The lid closes the gearbox of a robot's left wheel arm, and links the arm to its spring, stops and drop switch. Sizes in mm: x rearward of the robot's centre, y above the floor, z outboard from the motor's face.

- Case: joint at z 11, screws 2.2 at (−33, 45), (8, 50), (−12, 26.1).
- Pins of 2 end at z 12.25, 13.2 and 16.8, up to 0.5 longer by tolerance, at (−19.28, 38.00), (−5.08, 41.80), (4.06, 28.97). Gear hubs end at z 9.35, 10.5, 14.6.
- Output at (23, 34): bush 8 × 11 × 3 from z 14.75; gear ends at z 14.6.
- Pivot at (−30, 29): bore 8.2 in a wall from z 17.4. Swing 24°, wheel falling.
- Stops: a slot in a roof at y 56.3 to 58, from x −34 to −12.7.
- Spring: 6.3 N rearward at y 67.5, z 12.
- Switch lever near x −14, y 60, z 2.3, pressed at full drop.
- Wheel load up to 21 N, 53 behind the pivot.

Stops, spring and switch all lie above the gearbox, so one upright horn serves them. Moulded ABS lets the horn, pivot and bearing seats share one piece.

The horn is 2.2 mm thick and 8 mm wide where it passes the slot, whose two ends limit the swing. With 21 N on the wheel the front end takes (21 × 53 − 6.3 × 38.5)/28 = 31 N. The horn widens to about 12 mm at its root, where stop and spring together bend it to about 7 MPa. A 2.2 mm hole takes the spring's hook, and a finger reaches inboard to the switch.

The pivot is a hollow 8 mm trunnion on a 12 mm thrust face.

The pin sockets are blind and 2.12 mm wide. They leave 0.7 mm beyond each pin, so a long pin cannot hold the joint open; the third needs a small dome outside. Screw heads sink into wells with a 1.6 mm floor, clear of the moving arm's surroundings.

The model, in build123d:

```python
"""Left wheel lid. Carries the outer pivot, and the horn for the spring, the stops and the drop switch."""

from math import acos, atan2, cos, degrees, dist, radians, sin, tan
from build123d import *

THIN = 1.6
DRAFT, RIB_DRAFT = 1, 0.6
LEAD_IN = 0.3
CLEAR_S = 2.5
STAGES = [(0.5, 14, 42, 2.5), (0.6, 13, 36, 2.5), (0.7, 13, 32, 3), (0.8, 13, 36, 3.8)]
SHIFT = 0.3
GEAR_GAP = 0.3
CENTRES = [m * (a + b) / 2 for m, a, b, _ in STAGES]
PLANES = [THIN + GEAR_GAP + sum(s[3] + GEAR_GAP for s in STAGES[:k]) for k in range(len(STAGES))]
CASE_W = 16.5
CASE_SPLIT = 11
PIN_D, PIN_L, Z_PINS, PIN_ROOM = 2, 12, (0.25, 1.2, 4.8), 0.7  # the room over each pin takes the longest that ISO 2338 allows
SHAFT_D = 8
BUSH_D = 11
BUSH_L = 3
BUSH_LIP, Z_OUTER_BUSH = 0.8, CASE_W - THIN - 0.15
WHEEL_Y = 23
WHEEL_D = 68
WHEEL_Z = WHEEL_D / 2
PIVOT_Y = -30
PIVOT_Z = 29
ARM_X = 96
CASE_SCREWS = [(-33, 45), (8, 50), (-12, 26.1)]  # x, y; names that end in _Y and _Z hold x and y too
TRUNNION_D = 8
HORN_W = 8
HORN_T = 2.2
SPRING_Z = 67.5
FINGER = (-28, 64.3)
DROP_SWITCH = (98.3, -11.88)


def polar(r, angle, about=(0, 0)):
    return about[0] + r * cos(radians(angle)), about[1] + r * sin(radians(angle))


def heading(a, b):
    return degrees(atan2(b[1] - a[1], b[0] - a[0]))


def outline(*corners):
    """A sketch through corners (x, y) or (x, y, radius)."""
    ends, edges = [], []
    for k, corner in enumerate(corners):
        at, r = Vector(*corner[:2]), corner[2] if len(corner) > 2 else 0
        a, b = ((Vector(*corners[(k + step) % len(corners)][:2]) - at).normalized() for step in (-1, 1))
        half = radians(a.get_angle(b)) / 2
        ends.append((at + a * (r / tan(half)), at + (a + b).normalized() * (r / sin(half) - r), at + b * (r / tan(half))) if r else (at, None, at))
    for (start, middle, end), following in zip(ends, ends[1:] + ends[:1]):
        if middle is not None:
            edges.append(Edge.make_three_point_arc(start, middle, end))
        if (following[0] - end).length > 1e-6:
            edges.append(Edge.make_line(end, following[0]))
    return Face(Wire(edges))


def belt(*circles, grow=0):
    """A sketch drawn round circles (x, y, r), counter-clockwise; a negative r is a hollow bend."""
    circles, spans, edges = [(x, y, r + grow) for x, y, r in circles], [], []
    pairs = list(zip(circles, circles[1:] + circles[:1]))
    for a, b in pairs:
        spans.append(heading(a, b) - degrees(acos(max(-1, min(1, (a[2] - b[2]) / dist(a[:2], b[:2]))))))
    for k, (a, b) in enumerate(pairs):
        sweep = (spans[k] - spans[k - 1]) % 360 - (360 if a[2] < 0 else 0)
        edges.append(Edge.make_three_point_arc(*(polar(a[2], spans[k - 1] + f * sweep, a) for f in (0, 0.5, 1))))
        if dist(polar(a[2], spans[k], a), polar(b[2], spans[k], b)) > 1e-5:
            edges.append(Edge.make_line(polar(a[2], spans[k], a), polar(b[2], spans[k], b)))
    return Face(Wire(edges))


def disc(x, y, d):
    return Face(Wire.make_circle(d / 2, Plane((x, y, 0))))


def discs(points, d):
    return [disc(p[0], p[1], d) for p in points]


def prism(face, z0, z1, draft=0, on=Plane.XY):
    """The sketch, true to size at z0, extruded to z1; it narrows by the draft on the way."""
    solid = Solid.extrude(face.translate((0, 0, z0)), (0, 0, z1 - z0))
    if draft:
        walls = [f for f in solid.faces() if abs(f.normal_at().Z) < 0.5]
        solid = solid.draft(walls, Plane((0, 0, z0), z_dir=(0, 0, z1 - z0)), draft)
    return solid if on is Plane.XY else solid.moved(on.location)


def pad(faces, z0, z1, draft=0, on=Plane.XY, mode=Mode.ADD):
    """Extrudes one sketch or several into the part that is being built."""
    add([prism(face, z0, z1, draft, on) for face in (faces if isinstance(faces, list) else [faces])], mode=mode)


def pocket(faces, z0, z1, draft=0, on=Plane.XY):
    pad(faces, z0, z1, draft, on, Mode.SUBTRACT)


def spun(*profile, start=0, arc=360, at=(0, 0)):
    """A profile of (radius, z) or (radius, z, fillet) revolved about an upright axis."""
    section = outline(*profile).moved(Plane.XZ.location).rotate(Axis.Z, start)
    return Solid.revolve(section, arc, Axis.Z).translate((at[0], at[1], 0))


def turn(*profile, start=0, arc=360, at=((0, 0),), mode=Mode.ADD):
    add([spun(*profile, start=start, arc=arc, at=point) for point in at], mode=mode)


def lead_in(points, d, z, way, size=LEAD_IN):
    """Chamfers the mouths of holes at height z; way is 1 where they open upward, -1 where downward."""
    turn((0, z - way * (size + 0.2)), (d / 2 - 0.2, z - way * (size + 0.2)), (d / 2 + size, z), (0, z), at=points, mode=Mode.SUBTRACT)


BORE_D = PIN_D + 0.12
GEAR_ROOMS = [14.2] + [m * (b / 2 + 1 - SHIFT) + 0.5 + THIN for m, _, b, _ in STAGES]  # outer radius round the motor and each wheel
GEAR_ENDS = [PLANES[k + 1] + STAGES[k + 1][3] for k in range(3)]
HUB_ENDS = [9.35, *GEAR_ENDS[1:]]


def chain(start, lengths, angles):
    points = [start]
    for length, angle in zip(lengths, angles):
        points.append(polar(length, angle, points[-1]))
    return points


def elbow(a, b, ra, rb):
    """The point ra from a and rb from b that lies to the right of the line from a to b."""
    d = dist(a, b)
    return polar(ra, heading(a, b) - degrees(acos((ra ** 2 + d ** 2 - rb ** 2) / (2 * ra * d))), a)


WHEEL_TRAIN = chain((PIVOT_Y, PIVOT_Z), CENTRES, (40, 15))
WHEEL_TRAIN += [elbow(WHEEL_TRAIN[2], (WHEEL_Y, WHEEL_Z), *CENTRES[2:]), (WHEEL_Y, WHEEL_Z)]


def output_half(circles, train, tabs=()):
    """The lid's shell with its tabs, the pin sockets and the seat of the output bush."""
    pad(belt(*circles), CASE_SPLIT, CASE_W, RIB_DRAFT)
    for face, thickness in tabs:
        pad(face, CASE_SPLIT, CASE_SPLIT + thickness)
    pocket(belt(*circles, grow=-THIN), CASE_SPLIT, CASE_W - THIN, RIB_DRAFT)
    for k in range(3):
        pad(disc(*train[k + 1], 4.8), CASE_W - THIN, HUB_ENDS[k] + 0.15, RIB_DRAFT)
    pad(disc(*train[4], BUSH_D + 3.2), Z_OUTER_BUSH, Z_OUTER_BUSH + BUSH_L + BUSH_LIP, DRAFT)
    pad(disc(*train[3], 4.8), CASE_W, Z_PINS[2] + PIN_L + PIN_ROOM + 1, DRAFT)
    pocket(disc(*train[4], BUSH_D - 0.05), Z_OUTER_BUSH, Z_OUTER_BUSH + BUSH_L)
    pocket(disc(*train[4], SHAFT_D + 1.2), Z_OUTER_BUSH + BUSH_L, Z_OUTER_BUSH + BUSH_L + BUSH_LIP)
    lead_in(train[4:], BUSH_D - 0.05, Z_OUTER_BUSH, -1)
    for k in range(3):
        pocket(disc(*train[k + 1], BORE_D), HUB_ENDS[k], Z_PINS[k] + PIN_L + PIN_ROOM)
        lead_in([train[k + 1]], BORE_D, HUB_ENDS[k] + 0.15, -1, 0.5)


ARM_CIRCLES = [(*WHEEL_TRAIN[0], GEAR_ROOMS[0]), (-10.1, 19.5, -3), (*WHEEL_TRAIN[3], GEAR_ROOMS[3]), (*WHEEL_TRAIN[4], GEAR_ROOMS[4]),
               (*CASE_SCREWS[1], 4.2), (*WHEEL_TRAIN[2], GEAR_ROOMS[2]), (*CASE_SCREWS[0], 4.2)]

y0, y1, top = PIVOT_Y - HORN_W / 2, PIVOT_Y + HORN_W / 2, SPRING_Z + 4
horn = outline((y0 - 4.6, 42), (y1, 42), (y1, top, 1.5), (y0, top, 1.5), (y0, 55.6), (y0 - 4, 49, 2))
with BuildPart() as p:
    output_half(ARM_CIRCLES, WHEEL_TRAIN, [(horn, HORN_T)])
    pad(discs(CASE_SCREWS, 7.2), CASE_W - THIN, CASE_SPLIT, RIB_DRAFT)
    pocket(discs(CASE_SCREWS, 4.6), CASE_W, CASE_SPLIT + THIN, RIB_DRAFT)
    pocket(discs(CASE_SCREWS, CLEAR_S) + [disc(PIVOT_Y + 1, SPRING_Z + 0.4, 2.2)], CASE_SPLIT, CASE_W)
    pad(disc(*FINGER, 3.3), CASE_SPLIT, DROP_SWITCH[0] - ARM_X - 1, RIB_DRAFT)
    pad(disc(*WHEEL_TRAIN[0], 12), CASE_W, CASE_W + 0.65)
    pad(disc(*WHEEL_TRAIN[0], TRUNNION_D), CASE_W, CASE_W + 2.8)
    pocket(disc(*WHEEL_TRAIN[0], TRUNNION_D - 3), CASE_W - THIN, CASE_W + 1.2)

result = p.part
```
